The switch bay of a mains drilling machine needs a closing panel that also carries the control board and cools its rectifier. It lies in a recess 4 mm deep, 0.5 mm larger all round than an outline with corners, in mm from the lower front one, at (0, 0), (143, 0), (163, 86), (163, 154) and (0, 246), rounded by 4, 4, 20, 16 and 23. M4 screws hold it at (15.5, 213.5), (10, 97), (10, 8), (135.5, 8), (153.5, 89.5) and (153.5, 148). Four pressed-in M3 posts of 4.2 mm carry the board at (25, 26), (125, 26), (25, 142) and (125, 142). The rectifier, shedding about 20 W, is clamped by an M4 screw at (62, 49.6). An earth post of 7.1 mm is pressed in at (70, 174). Outside are swarf and coolant; 150 are made a year.

The panel must conduct heat and current and grip pressed-in posts, so it is aluminium 5052-H32. This sheet is soft enough to flow into the posts' grooves. It is 3 mm thick, which leaves its face 1 mm below the rim of the recess and out of the way of knocks.

The rectifier sits directly on the sheet, and the whole panel spreads its 20 W to the air outside.

At this number a laser cuts the outline and all holes in one go, with no press tool. The six edge holes are 4.5 mm and the rectifier's is 4.2 mm; the post holes match the posts. The sheet is anodised against coolant but masked at the earth post, because the oxide layer would insulate it.

Laid dry, the panel would let coolant creep under its edge, past the rectifier's screw, and through the board posts, which are open at both ends, to the mains board. Once it is screwed down, the gap round its edge is therefore filled with neutral-curing silicone sealant, as the acetic kind corrodes copper, and the bead is smoothed into the corner between panel and rim. The same goes under the heads of the edge screws and the rectifier's screw and fills the outer end of each board post. No blade could reach a bead under the panel, but this one is cut by running a thin blade down the gap; a fresh one is laid on closing.

CAD program (CadQuery, mm):

```python
"""Rear panel. The brief's corner (0, 0) lies at (-20, 204) here, and the outer face at z = 0."""

import cadquery as cq

# Corners (x, y, radius)
PANEL = [(-20, 204, 4), (123, 204, 4), (143, 290, 20), (143, 358, 16), (-20, 450, 23)]
PANEL_THICK = 3
PANEL_SCREWS = [(-4.5, 417.5), (-10, 301), (-10, 212), (115.5, 212), (133.5, 293.5), (133.5, 352)]
BOARD_AT = (55, 288)
BOARD_HOLES = [(x, z) for x in (-50, 50) for z in (-58, 58)]
RECTIFIER_AT = (-13, -34.4)
PANEL_EARTHS = {-1: (68, 226), 1: (50, 378)}

BOARD_POSTS = [(BOARD_AT[0] + x, BOARD_AT[1] + z) for x, z in BOARD_HOLES]
RECTIFIER_SCREW = (BOARD_AT[0] + RECTIFIER_AT[0], BOARD_AT[1] + RECTIFIER_AT[1])

panel = cq.Workplane("XY").polyline([(x, y) for x, y, _ in PANEL]).close().extrude(PANEL_THICK)
for x, y, radius in PANEL:
    corner = cq.selectors.NearestToPointSelector((x, y, PANEL_THICK / 2))
    panel = panel.edges("|Z").edges(corner).fillet(radius)

panel = (
    panel.faces(">Z").workplane(origin=(0, 0, 0))
    .pushPoints(PANEL_SCREWS).hole(4.5)
    .faces(">Z").workplane(origin=(0, 0, 0))
    .pushPoints([*BOARD_POSTS, RECTIFIER_SCREW]).hole(4.2)
    .faces(">Z").workplane(origin=(0, 0, 0))
    .pushPoints([PANEL_EARTHS[1]]).hole(7.1)
)

result = panel
```
